Four of these hold a servo motor's body together; we need 800,000 a year. Measure from the seat under the head. The bolt passes a 4.5 mm aluminium end plate and an 85 mm aluminium housing, all with 3.4 mm holes. At 89.5 mm it meets a blind M3 thread in die-cast aluminium, which is full for 5.45 mm; the hole ends at 7.5 mm.

A cover fitted later leaves a pocket over the head, 2.9 mm in radius and 4.7 mm high. Tightening is from the head end, before that cover goes on.

Each bolt must keep at least 300 N of clamp, against the motor's 3.82 N m peak torque and the side load on its shaft. The body runs between 0 and 100 °C and is assembled at 20 °C.

Heat decides this bolt. From 20 to 100 °C the aluminium outgrows steel by 89.5 × 11e-6 × 80 = 0.08 mm, and the bolt has to stretch by that much. On a 2.7 mm shank this adds about 1.0 kN. Tightened to 1.5 kN cold, the bolt reaches 2.5 kN hot, under the 2.9 kN proof load of class 8.8. At 0 °C about 1.2 kN remains.

So I head it from 2.7 mm wire in 23MnB4, hardened to 8.8. Rolling raises the last 12 mm to M3, and no metal is cut away. At 94.5 mm long it enters the thread by 5 mm, within the full thread and 2.5 mm short of the bottom. A 0.4 mm point helps it find the hole at the end of a long channel.

The head is that of an M3 cap screw, 5.5 × 3 mm, with a 2.5 mm hexagon socket 1.6 deep. It fits the pocket and a common key.

The part in build123d (millimetres):

```python
"""Tie bolt. The head of an M3 cap screw on a long shank, whose end is pointed and rolled up to the thread's size."""

from build123d import *

TIE_L = 94.5
TIE_THREAD_L = 12
TIE_WIRE_D = 2.7
CAP_HEAD_D, CAP_HEAD_H, CAP_KEY = 5.5, 3, 2.5  # ISO 4762 M3
BREAK = 0.3
STANDING, HANGING = (Align.CENTER, Align.CENTER, Align.MIN), (Align.CENTER, Align.CENTER, Align.MAX)
CAP_SOCKET_DEPTH, TIE_POINT = 1.6, 0.4

with BuildPart() as bolt:
    Cylinder(CAP_HEAD_D / 2, CAP_HEAD_H, align=STANDING)
    chamfer(bolt.edges().sort_by(Axis.Z)[-1], BREAK)
    Cylinder(TIE_WIRE_D / 2, TIE_L, align=HANGING)
    with Locations((0, 0, -TIE_L)):
        Cylinder(3 / 2, TIE_THREAD_L, align=STANDING)
    chamfer(bolt.edges().sort_by(Axis.Z)[0], TIE_POINT)
    with BuildSketch(Plane.XY.offset(CAP_HEAD_H)):
        RegularPolygon(CAP_KEY / 2, 6, major_radius=False)
    extrude(amount=-CAP_SOCKET_DEPTH, mode=Mode.SUBTRACT)

result = bolt.part
```
